- Joins a bought air cylinder to the side of an indexing table's cast housing.
- Datum: rod axis, on the housing's face.
- Cylinder: 52 mm square; a 27.98 mm pilot stands 2 mm out of its front, with four M6 threads, 13 mm deep, on a 40 mm square. Along one side, level with the axis, runs a port rib 18 mm wide and 6 mm high, its edges rounded to 1.5 mm.
- Housing: M6 threads through at least 9 mm of iron, with 2 mm free behind, at 33 mm to each side, 14 mm above and 17 mm below the axis. Two 5 mm dowels at 33 mm to each side, level with the axis, stand 8 mm proud.
- The piston rod and its M8 end pass through the middle.
- The housing's cover ends 27 mm above the axis; nothing may stand higher.
- Up to 880 N pulls the cylinder away from the housing.
- Oil mist; 300 a year.

The cylinder's threads face the housing, so its screws can only enter from behind. The plate takes them from its rear face and is then screwed to the housing from the front, beside the cylinder.

That sets the width. Screws 33 mm out clear the 52 mm square by 2 mm at their heads, but the upper one on the port rib's side clears the rib by just under 0.5 mm. 82 mm leaves 2.5 mm outside the upper counterbores, and 2 mm outside the lower ones, at the rounded corners. The height is 54 mm, flush with the cover on top.

At 16 mm thick, each 6.5 mm counterbore leaves 9.5 mm under the head, so M6 × 20 screws reach 10.5 mm further. That stays within the cylinder's 13 mm threads, and uses the full 9 mm where the housing's wall is thinnest. Four of them share 880 N, about 220 N each.

The 28 mm bore centres the cylinder, and two dowel holes place the plate on the housing. Two 3 mm sight holes in the top edge show the upper cylinder screws once the plate is on. Plain S235 flat bar is enough, milled and painted.

CAD program (CadQuery, mm):

```python
"""Adapter plate. About the rod's axis; z = 0 lies on the housing, and +y is up when mounted."""

import math
import cadquery as cq

CAP = {4: (7, 4, 3, 0.7, 4.5, 8), 6: (10, 6, 5, 1, 6.6, 11), 10: (16, 10, 8, 1.5, 11, 16.5)}
LEAD = 0.5  # lead-in chamfer
DRILL_POINT = 140
DOWEL_PLAY = 0.04
WALL_TOP = 72
COVER_T = 5
COVER_TOP = WALL_TOP + COVER_T
DOWEL_D = 5
DOWEL_L = 16
SINK_M6 = 6.5  # depth of a counterbore
AXIS_Z = 50
ADAPTER_T, ADAPTER_W, ADAPTER_H, ADAPTER_R = 16, 82, 54, 12
ADAPTER_SCREW_Y, ADAPTER_SCREW_Z, SIGHT_D, SIGHT_X = 33, (-17, 14), 3, 3.5  # screws from the rod's axis, sight holes from the housing's face
BOLT_SQUARE = 40
NOSE_D = 28
ADAPTER_SCREWS = [(side * ADAPTER_SCREW_Y, z) for side in (-1, 1) for z in ADAPTER_SCREW_Z]
ADAPTER_DOWELS = [(side * ADAPTER_SCREW_Y, 0) for side in (-1, 1)]
CYLINDER_SCREWS = [(a * BOLT_SQUARE / 2, b * BOLT_SQUARE / 2) for a in (-1, 1) for b in (-1, 1)]


def reamed(d, deep, fit=0):
    """The drill goes on past the reamer's end at a smaller size; the pin ends 1 mm short of that step."""
    r, drill_r, drilled = (d + fit) / 2, (d + fit - 0.2 - fit) / 2, deep + 1
    point = drill_r / math.tan(math.radians(DRILL_POINT / 2))
    return (
        cq.Workplane("XZ")
        .polyline([
            (0, 0), (r + LEAD, 0), (r, LEAD), (r, deep),
            (drill_r, deep), (drill_r, drilled), (0, drilled + point),
        ])
        .close()
        .revolve(360, (0, 0), (0, 1))
    )


top = COVER_TOP - AXIS_Z
clear, wide = CAP[6][4:]

plate = (
    cq.Workplane("XY")
    .center(0, top - ADAPTER_H / 2)
    .rect(ADAPTER_W, ADAPTER_H)
    .extrude(ADAPTER_T)
    .edges("|Z and <Y").fillet(ADAPTER_R)
    .edges("|Z and >Y").fillet(1)
    .faces(">Z").workplane(origin=(0, 0, 0))
    .hole(NOSE_D)
    .faces(">Z").edges().chamfer(LEAD)
    .faces(">Z").workplane(origin=(0, 0, 0))
    .pushPoints(ADAPTER_SCREWS)
    .cboreHole(clear, wide, SINK_M6)
    .faces("<Z").workplane(origin=(0, 0, 0))
    .pushPoints(CYLINDER_SCREWS)
    .cboreHole(clear, wide, SINK_M6)
)

for x, y in ADAPTER_DOWELS:
    plate = plate.cut(reamed(DOWEL_D, DOWEL_L / 2 + 1, DOWEL_PLAY).translate((x, y, 0)))

# sight holes over the upper cylinder screws
plate = (
    plate.faces(">Y").workplane(origin=(0, 0, SIGHT_X))
    .pushPoints([(side * BOLT_SQUARE / 2, 0) for side in (-1, 1)])
    .hole(SIGHT_D, 3)
)

result = plate
```
